Each wheel axle of an outdoor robot leaves its bearing housing through a rubber lip seal. The seal needs a running surface between the bearing and the wheel hub, and the same piece must pass the hub's clamping force on to the bearing.

Measured outward from the outer bearing's face:
- the hub's face is at 16 mm;
- the seal lies from 5 to 12 mm and is made for a 25 mm shaft;
- the axle is 20 mm in diameter;
- the bearing's inner ring is 27 mm across.

An M8 bolt clamps hub, this piece and inner ring together with about 10 kN. The axle turns at up to 62 rpm, in rain, mud and road salt. It must be possible to renew the piece without pulling the seal. Number needed: 160 a year.

Rust under the lip would soon cut the seal, so the sleeve is turned from stainless bar: cold-drawn 316 with a proof stress of at least 350 MPa. The free-cutting 303 won't do: road salt pits it, and it is too soft for the load on the bearing end. At 62 rpm the surface moves at only 0.08 m/s, so it needs no hardening. The lip's track is polished after turning, to Ra 0.2 to 0.8 µm, until no spiral from the tool is left: a spiral works like a thread and carries muddy water under the lip.

It is 25 mm outside and 16 mm long. The bore is 20.04 mm, a sliding fit on the axle, so the sleeve comes off by hand. The clamped end faces keep it from turning.

The bearing end has a 1 mm chamfer, which opens the lip gently when a new sleeve is pushed in through a fitted seal. That end is also the weakest section: its face runs from 20.6 to 23 mm, but the inner ring has a rounded corner of up to 1 mm, so the two may touch only from 22 mm outward. That leaves about 35 mm², and 10 kN presses on it with 283 MPa. Annealed 303 yields at about 240 MPa or less, and the bolt would lose some of its clamping force; the cold-drawn 316 stands 350 MPa. The other edges are only broken by 0.3 mm, which keeps the hub's end face wide.

CAD program (build123d, mm):

```python
"""Seal sleeve. z runs outward from the robot's centre plane; the outer bearing's face lies at z = 161."""

import math
from build123d import *

BEARINGS = {"6004": (20, 42, 12, 27), "6801": (12, 21, 5, 14.9), "6804": (20, 32, 7, 23.8), "3903": (17, 30, 10, 21.2), "6902": (15, 28, 7, 19.2)}  # bore, outside, width, inner ring
AXLE_D = 20
BEARING_A = (122, 149)
HUB_SEAT_A = 177


def rounded(points):
    """Lines and tangent arcs through (x, y) or (x, y, radius)."""
    spots, edges = [Vector(*p[:2]) for p in points], []
    last = spots[0]
    for before, here, after, point in zip(spots, spots[1:], spots[2:] + [None], points[1:]):
        start = end = here
        if after is not None and len(point) > 2 and point[2]:
            back, on = (before - here).normalized(), (after - here).normalized()
            half = math.acos(back.dot(on)) / 2
            start, end = here + back * (point[2] / math.tan(half)), here + on * (point[2] / math.tan(half))
        if (start - last).length > 1e-6:
            edges.append(Edge.make_line(last, start))
        if start != end:
            edges.append(Edge.make_three_point_arc(start, here + (back + on).normalized() * (point[2] / math.sin(half) - point[2]), end))
        last = end
    return edges


def outline(points, plane=Plane.XY):
    """A closed shape with rounded corners."""
    seam = ((points[0][0] + points[-1][0]) / 2, (points[0][1] + points[-1][1]) / 2)
    face = Face(Wire(rounded([seam, *points, seam]))).clean()
    return plane * (face if face.normal_at().Z > 0 else -face)


def contour(steps, inside=False):
    """The (radius, z) corners of turned steps (diameter, from, to[, chamfer at from, chamfer at to])."""
    points, way = [], 1 if inside else -1
    for d, start, end, first, last in ((*s, 0, 0)[:5] for s in steps):
        points += [(d / 2 + way * first, start), (d / 2, start + first), (d / 2, end - last), (d / 2 + way * last, end)]
    return [p for p, q in zip(points, [None] + points) if p != q]


def turned(outside, inside=None):
    """Half the section of a turned piece."""
    hollow = contour(inside, True) if inside else [(0, outside[0][1]), (0, outside[-1][2])]
    return outline(contour(outside) + hollow[::-1], Plane.XZ)


SEAT_END = BEARING_A[1] + BEARINGS["6004"][2]
SEAL_SLEEVE_STEPS, SEAL_SLEEVE_BORE = [(25, SEAT_END, HUB_SEAT_A, 1, 0.3)], [(AXLE_D + 0.04, SEAT_END, HUB_SEAT_A, 0.3, 0.3)]

# Cold-drawn 316 bar, proof stress at least 350 MPa; the lip's track is polished to Ra 0.2 to 0.8 µm, with no spiral left
with BuildPart() as sleeve:
    revolve(turned(SEAL_SLEEVE_STEPS, SEAL_SLEEVE_BORE), Axis.Z)

result = sleeve.part
```
